The middle of a gripper's face is open where a wedge drives three jaws, and it needs a lid that keeps out objects of 1 mm and larger. The lid also keeps the wedge from sliding out during assembly. It lies in a round seat, 11 mm across and 0.5 mm deep in the face, with three holes of 1.2 mm, 1.3 mm deep from the seat, on a radius of 4.7 mm at 30, 150 and 270°. At 90, 210 and 330° the jaws' posts stand above the face and close to 5.55 mm from the axis. They slide in slots 4.5 mm wide, which cut through the seat and its rim. Below the seat, the wedge comes within 0.3 mm and the jaws within 0.4 mm. It may stand 0.5 mm above the face. Fitters must be able to lift it off with a hand tool; 1,000 a year, 5 to 80 °C, some grease.

With no load beyond holding a loose wedge, the lid can be plastic and fasten itself. It is moulded in acetal, which resists grease and is springy enough for a press fit. Moulding forms the plate and its pegs in one shot, with no screws to add.

The plate is 10.8 mm across and 0.8 mm thick, so it stands 0.3 mm above the face. Its underside is flat apart from the pegs, which keeps the wedge and jaws clear.

Three pegs of 1.28 mm press into the 1.2 mm holes. They are 1.2 mm long, so the plate seats before they reach the bottom, and their tips are chamfered to start them.

Opposite the posts the rim is cut back to flats 5 mm from the axis. A closed jaw then stays 0.55 mm away, and with the jaws open, a thin blade can reach under the flats from the slots and prise the lid off.

CAD program (FreeCAD, mm):

```python
"""Cover. z = 0 is its outer face, and +z runs down into the seat, the way the pegs point."""

import math

import FreeCAD as App
import Part
from FreeCAD import Vector

JAW_ANGLES = (90, 210, 330)
EDGE = 0.2
COVER_D, COVER_FLAT_R, COVER_BLEND = 10.8, 5, 3
COVER_T = 0.8
PEG_D = 1.2
PEG_L = 1.2
PEG_R = 4.7
PEG_TIGHT = 0.08
PEG_ANGLES = [angle + 180 for angle in JAW_ANGLES]


def polar(radius, angle, center=Vector(0, 0, 0)):
    a = math.radians(angle)
    return center + Vector(radius * math.cos(a), radius * math.sin(a), 0)


# Each flat runs into the round rim through a blend arc at either end
rim_r = COVER_D / 2
blend_center_r = rim_r - COVER_BLEND
blend_angle = math.degrees(math.acos((COVER_FLAT_R - COVER_BLEND) / blend_center_r))
pitch = 360 / len(JAW_ANGLES)

outline = []
for angle in JAW_ANGLES:
    before = polar(blend_center_r, angle - blend_angle)
    after = polar(blend_center_r, angle + blend_angle)
    rim_end = polar(rim_r, angle - blend_angle)
    flat_start = polar(COVER_BLEND, angle, before)
    flat_end = polar(COVER_BLEND, angle, after)
    rim_start = polar(rim_r, angle + blend_angle)
    next_rim_end = polar(rim_r, angle + pitch - blend_angle)
    outline += [
        Part.Arc(rim_end, polar(COVER_BLEND, angle - blend_angle / 2, before), flat_start).toShape(),
        Part.LineSegment(flat_start, flat_end).toShape(),
        Part.Arc(flat_end, polar(COVER_BLEND, angle + blend_angle / 2, after), rim_start).toShape(),
        Part.Arc(rim_start, polar(rim_r, angle + pitch / 2), next_rim_end).toShape(),
    ]

plate = Part.Face(Part.Wire(outline))
cover = plate.extrude(Vector(0, 0, COVER_T))
cover = cover.makeFillet(EDGE / 2, [e for e in cover.Edges if e.BoundBox.ZMax < COVER_T / 2])

pegs = [
    Part.makeCylinder((PEG_D + PEG_TIGHT) / 2, PEG_L, polar(PEG_R, angle) + Vector(0, 0, COVER_T))
    for angle in PEG_ANGLES
]
cover = cover.multiFuse(pegs).removeSplitter()
peg_top = COVER_T + PEG_L
cover = cover.makeChamfer(EDGE, [e for e in cover.Edges if e.CenterOfMass.z > peg_top - 0.01])

result = cover
Part.show(result)
```
